Under an inspection robot a camera head hangs in an arch of 6061 tube. The saddle joins the arch permanently to the rotating spindle above.

Datum: the spindle's flange face, on its axis.

- Spindle: 58 mm flange, 20 mm pilot reaching 2 mm down, four M5 threads on a 48 mm circle at 45°, and a slot for a 3 mm dowel 24 mm to the rear.
- Arch: 15.9 mm tube running left to right, its axis 15 mm below the datum, its legs 131 mm to each side.
- A 14.9 mm plug sits 4.5 mm deep on the axis. Its leads enter the tube there.
- The joint to the spindle must keep water out.
- The head tilts about an axis 105 mm below the datum. Its rear sweeps a radius of 78 mm.
- Load: 12 kg, and 230 N fore and aft at the tilt axis.
- 60 a year.

Joining the tube for good means welding, so I mill the saddle from the same 6061. It is a plate 164 x 71 mm and 9 mm thick, with a shallow bed in which the tube lies. Two notches 12 mm wide in the front edge let the torch reach the tube.

At the rear a web 12 mm thick reaches down to 30 mm. It stiffens the plate against the weight on the legs, which bends it: by itself it has 27,000 mm⁴ against the plate's 4,300. The 230 N fore and aft twist the plate instead, with 115 N x 90 mm = 10 N m from each leg. There the web helps less, with 29,300 mm⁴ in torsion against 17,300 without it, but even the plate alone sees under 10 N/mm². With the small rib in its middle the web still clears the head's sweep by more than 1 mm.

The top face, pilot bore, plug seat, O-ring groove, screw holes and dowel hole are cut after welding, in one set-up. Heat would otherwise pull them out of true. The groove takes a 28 x 2 O-ring inside the screw circle, so the screws need no seals. The leads' hole opens into the tube's bed inside that ring, so a nylon sleeve, set in silicone through plate and tube, closes the seam between them. The M5 screws are countersunk from below, beside the tube, in a second set-up guided by their holes.

The model, in FreeCAD:

```python
"""Saddle. Its top face, pilot, O-ring groove and the holes for screws and dowel are cut after the arch is welded in."""

import math
import FreeCAD as App
import Part
from FreeCAD import Vector

CLEAR = {2: 2.4, 3: 3.4, 4: 4.5, 5: 5.5, 6: 6.6, 8: 9, 10: 11, 12: 13.5}
SUNK = {3: 6.8, 4: 9, 5: 11.3}  # countersinks for ISO 10642
LEAD = 0.5  # room under the spindle's pilot
ORING_GROOVE = (2.7, 1.5)
SEAT_PRESS = 0.024
DOWEL = (3, 10)  # ISO 2338


def ring_of(d, count, start=0):
    turns = [math.radians(start + 360 * k / count) for k in range(count)]
    return [(d / 2 * math.cos(a), d / 2 * math.sin(a)) for a in turns]


def both_sides(points):
    return [(side * x, y) for side in (-1, 1) for x, y in points]


POD_D, POD_FLAT, POD_PLATE_T, HEAD_H = 55, 26, 4.76, 108
POD_Z = POD_D / 2
TILT_Z = POD_Z + POD_FLAT + POD_PLATE_T + HEAD_H / 2
BODY_Z = TILT_Z + 114
SPINDLE_Z = BODY_Z - 9
SPINDLE_PILOT = (20, 2)
SPINDLE_BORE = 15
PLUG_SINK = 4.5
SADDLE_DOWEL = (0, 24)
SPINDLE_SCREWS = ring_of(48, 4, 45)
SADDLE_W, SADDLE_FRONT, SADDLE_REAR, SADDLE_T, SADDLE_H, SADDLE_WEB = 164, 29, 42, 9, 30, 12
SADDLE_NOTCH_X, SADDLE_NOTCH, SADDLE_RIB, RIB_BLEND = 32, (12, 18), (14, 4), 3.2
SADDLE_ORING = (28, 2)
ARCH_D = 15.875
ARCH_Z = TILT_Z + 90
ARCH_HOLE = 10
DOWN = Vector(0, 0, -1)
RIGHT = Vector(1, 0, 0)


def ring_groove(ring, groove):
    """The plan of an O-ring's groove."""
    outer, inner = [
        Part.Face(Part.Wire(Part.makeCircle((sum(ring) + side * groove[0]) / 2)))
        for side in (1, -1)
    ]
    return outer.cut(inner)


saddle = Part.makeBox(
    SADDLE_W, SADDLE_FRONT + SADDLE_REAR, SADDLE_H, Vector(-SADDLE_W / 2, -SADDLE_FRONT, -SADDLE_H)
)
saddle = saddle.makeFillet(3, [e for e in saddle.Edges if abs(e.CenterOfMass.z + SADDLE_H / 2) < 0.01])
notch_w, notch_depth = SADDLE_NOTCH
for x, y in both_sides([(SADDLE_NOTCH_X, -SADDLE_FRONT)]):  # they let the torch reach the tube
    straight = notch_depth - notch_w / 2
    saddle = saddle.cut(
        Part.makeBox(notch_w, 2 * straight, SADDLE_H, Vector(x - notch_w / 2, y - straight, -SADDLE_H))
    )
    saddle = saddle.cut(Part.makeCylinder(notch_w / 2, SADDLE_H, Vector(x, y + straight, -SADDLE_H)))

# it leaves the web, with a rib in its middle
web_y = SADDLE_REAR - SADDLE_WEB
step_z = -SADDLE_T - SADDLE_H
step = Part.makeBox(2 * SADDLE_W, SADDLE_W, SADDLE_H, Vector(-SADDLE_W, web_y - SADDLE_W, step_z))
step = step.cut(
    Part.makeBox(SADDLE_RIB[0], SADDLE_RIB[1], SADDLE_H, Vector(-SADDLE_RIB[0] / 2, web_y - SADDLE_RIB[1], step_z))
)
step = step.makeFillet(
    RIB_BLEND,
    [e for e in step.Edges if abs(e.CenterOfMass.y - web_y) < 0.01 and e.BoundBox.ZLength > SADDLE_H / 2],
)
saddle = saddle.cut(step)

# bed of the arch
saddle = saddle.cut(
    Part.makeCylinder(ARCH_D / 2, SADDLE_W, Vector(-SADDLE_W / 2, 0, ARCH_Z - SPINDLE_Z), RIGHT)
)

saddle = saddle.cut(Part.makeCylinder(ARCH_HOLE / 2, SADDLE_H, Vector(0, 0, 0), DOWN))
saddle = saddle.cut(Part.makeCylinder(SPINDLE_PILOT[0] / 2, SPINDLE_PILOT[1] + LEAD, Vector(0, 0, 0), DOWN))
saddle = saddle.cut(Part.makeCylinder(SPINDLE_BORE / 2, PLUG_SINK, Vector(0, 0, 0), DOWN))
saddle = saddle.cut(Part.makeCylinder((DOWEL[0] - SEAT_PRESS) / 2, SADDLE_H, Vector(*SADDLE_DOWEL, 0), DOWN))
saddle = saddle.cut(ring_groove(SADDLE_ORING, ORING_GROOVE).extrude(DOWN * ORING_GROOVE[1]))

for x, y in SPINDLE_SCREWS:
    place = Vector(x, y, -SADDLE_T)
    saddle = saddle.cut(Part.makeCylinder(CLEAR[5] / 2, SADDLE_T, place))
    saddle = saddle.cut(Part.makeCone(SUNK[5] / 2, CLEAR[5] / 2, (SUNK[5] - CLEAR[5]) / 2, place))

result = saddle.removeSplitter()
Part.show(result)
```
